At each end of a stator core, wire passes from one side of a pole to the other. This piece carries it there and keeps it off the steel. The core's end is z = 0, positive outward; distances are from the shaft's axis.

- Twelve poles 6.5 mm wide, 30° apart, with 13.2 mm shoes. Slots run from 34 to 45.5 mm along the pole.
- Slot liners 0.5 mm thick stand 3 mm out of the core.
- Coils of 0.8 mm wire lie from 35 to 45 mm. They build up 4.1 mm at the inner end and 6.8 mm at the outer.
- The core's 62.3 mm bore is ground later and must stay clear.
- The piece must pass a 100 mm bore.

Winding pulls the wire tight. In service it reaches about 120 °C, and it must not feed a flame. 20,000 a year.

Glass-filled nylon, flame-rated V0, takes the heat and the pull of the wire. Twelve saddles and 24 guards on one plate are a job for moulding. The tool parts at the face that lies on the core.

The plate is 3 mm thick, level with the ends of the liners. These pass through its slots with 0.05 mm of play and locate it, so it needs no pins. It is 97 mm outside, to pass the 100 mm bore, and 63.6 mm inside, clear of the grinding.

Each pole has a saddle 1 mm high with R1 edges, so the wire isn't bent over a sharp corner. Guards 1.7 mm thick stand at both ends of the saddle. The inner one is 5.5 mm high and the outer one 8 mm, measured from the plate. Both end just above the finished coil and stop its end turns from sliding off. They have 0.7° of draft.

The model, in build123d:

```python
"""End insulator. It lies on the core's end at z = 0, located by the liners' ends. Each pole has a saddle for the winding head, between two guards."""

import math
from build123d import *

POLES, POLE_W = 12, 6.5
SHOE_W, SHOE_BACK, YOKE = 13.2, 34, 45.5  # the last two from the axis, along the pole
SLOT_R = 1
PLATE_T, PLATE_PLAY = 3, 0.05  # the liners stand out of the core through the plate: 3 mm of creepage
WIRE_R = 1  # height and edge of the saddle under a winding head
INSULATOR_D, INSULATOR_BORE = 97, 63.6
GUARD_T, INNER_GUARD_H, OUTER_GUARD_H = 1.7, 5.5, 8
PLASTIC_DRAFT = 0.7
ROTOR_D, AIR_GAP = 62, 0.15  # the rotor and the gap all round it give the core's bore
BORE_D = ROTOR_D + 2 * AIR_GAP
POLE_PITCH = 360 / POLES


def cos(degrees):
    return math.cos(math.radians(degrees))


def turned(point, degrees):
    return tuple(Vector(point).rotate(Axis.Z, degrees))[:2]


def slot_corners(lining=0):
    """A winding slot that lies about +x, from its mouth round to its mouth, inside a lining."""
    back, side, yoke = SHOE_BACK + lining, POLE_W / 2 + lining, YOKE - lining
    half = [turned(p, -POLE_PITCH / 2) for p in ((back, SHOE_W / 2), (back, side), (yoke, side))]
    return [*half, (yoke / cos(POLE_PITCH / 2), 0), *[(x, -y) for x, y in reversed(half)]]


def slot_outline(lining=0):
    """The slot inside a lining, with its mouth, which runs on into the bore."""
    corners = slot_corners(lining)
    x, y = turned((BORE_D / 2 - 3, SHOE_W / 2), -POLE_PITCH / 2)
    with BuildSketch() as slot:
        with BuildLine():
            Polyline((x, y), *corners, (x, -y), close=True)
        make_face()
        fillet([slot.vertices().sort_by_distance(p)[0] for p in corners[1:-1]], SLOT_R - lining)
    return slot.sketch


inner, outer = SHOE_BACK - 2 * PLATE_PLAY, YOKE + 2 * PLATE_PLAY
saddle = POLE_W - 4 * PLATE_PLAY
with BuildPart() as insulator:
    with BuildSketch():
        Circle(INSULATOR_D / 2)
        Circle(INSULATOR_BORE / 2, mode=Mode.SUBTRACT)
        with PolarLocations(0, POLES, start_angle=POLE_PITCH / 2):
            add(slot_outline(-PLATE_PLAY), mode=Mode.SUBTRACT)
    extrude(amount=PLATE_T)
    with BuildSketch(Plane.YZ.offset(inner - GUARD_T / 2)) as crown:
        with Locations((0, PLATE_T)):
            SlotOverall(saddle, 2 * WIRE_R)
    with PolarLocations(0, POLES):
        add(extrude(crown.sketch, amount=outer - inner + GUARD_T, mode=Mode.PRIVATE))
    with BuildSketch(Plane.XY.offset(PLATE_T)):
        with PolarLocations(inner - GUARD_T / 2, POLES):
            Rectangle(GUARD_T, SHOE_W - 1)
    extrude(amount=INNER_GUARD_H, taper=PLASTIC_DRAFT)
    with BuildSketch(Plane.XY.offset(PLATE_T)):
        with PolarLocations(outer + GUARD_T / 2, POLES):
            Rectangle(GUARD_T, SHOE_W + 3)
    extrude(amount=OUTER_GUARD_H, taper=PLASTIC_DRAFT)

result = insulator.part
```
